A flat aluminium hatch, 330 x 290 mm with 60 mm corners, closes the top of a drone that lands on the sea, and the joint must keep out spray and water jets to IP55. The opening beneath is 276 x 216 mm. Measured from its centre, metal stops 9 mm across and 2.66 mm high stand round screws at (±112, ±126), (±38, ±126) and (±151, 0). Four more screw heads, 7.6 mm across and 2.2 mm high, lie under the hatch at (±151, ±58). The hatch comes off for service and goes back on the same seal. One per drone, twenty a year.

The stops fix the closed gap at 2.66 mm, so I choose 4 mm closed-cell foam, which is then squeezed by a third. Over-tightening can't crush it further.

The seal is one continuous ring, 8 mm wide, on a rounded rectangle that passes through all fourteen screw positions. A 9.2 mm hole for a stop would cut an 8 mm ring in two. Each screw therefore gets a round pad of 18 mm, which leaves 4.4 mm of foam all round the hole. The four low screw heads get the same pads and holes.

With its pads the gasket measures 320 x 270 mm. It stays under the hatch and clear of the opening's edge. It is laser cut from sheet in one piece, so there is no joint to leak, and twenty a year don't need a die.

The model, in CadQuery:

```python
"""Hatch gasket. A narrow ring with a pad round each screw."""

import cadquery as cq

HATCH_LINE = (151, 126, 39)  # half width, half length and corner of the line that gasket and screws follow
SHELL_SCREWS = [(side * HATCH_LINE[0], y) for side in (-1, 1) for y in (-58, 58)]
HATCH_POSTS = [(x, end * HATCH_LINE[1]) for x in (-112, 112) for end in (-1, 1)]
HATCH_NUTS = [(x, end * HATCH_LINE[1]) for x in (-38, 38) for end in (-1, 1)] + [(side * HATCH_LINE[0], 0) for side in (-1, 1)]
HATCH_SCREWS = HATCH_POSTS + HATCH_NUTS
GASKET_W = 8
GASKET_T = 4
GASKET_PAD = 18
STOP_D = 9


def slab(size, thick):
    """A rounded rectangle (width, length, corner radius), extruded."""
    width, length, radius = size
    return cq.Workplane("XY").rect(width, length).extrude(thick).edges("|Z").fillet(radius)


def along_hatch_line(wide, thick):
    x, y, r = HATCH_LINE
    outer, inner = [
        slab((2 * (x + out), 2 * (y + out), r + out), thick) for out in (wide / 2, -wide / 2)
    ]
    return outer.cut(inner)


def cylinders(d, spots, height):
    return cq.Workplane("XY").pushPoints(spots).circle(d / 2).extrude(height)


gasket = (
    along_hatch_line(GASKET_W, GASKET_T)
    .union(cylinders(GASKET_PAD, HATCH_SCREWS + SHELL_SCREWS, GASKET_T))
    .cut(cylinders(STOP_D + 0.2, HATCH_SCREWS + SHELL_SCREWS, GASKET_T))
)

result = gasket
```
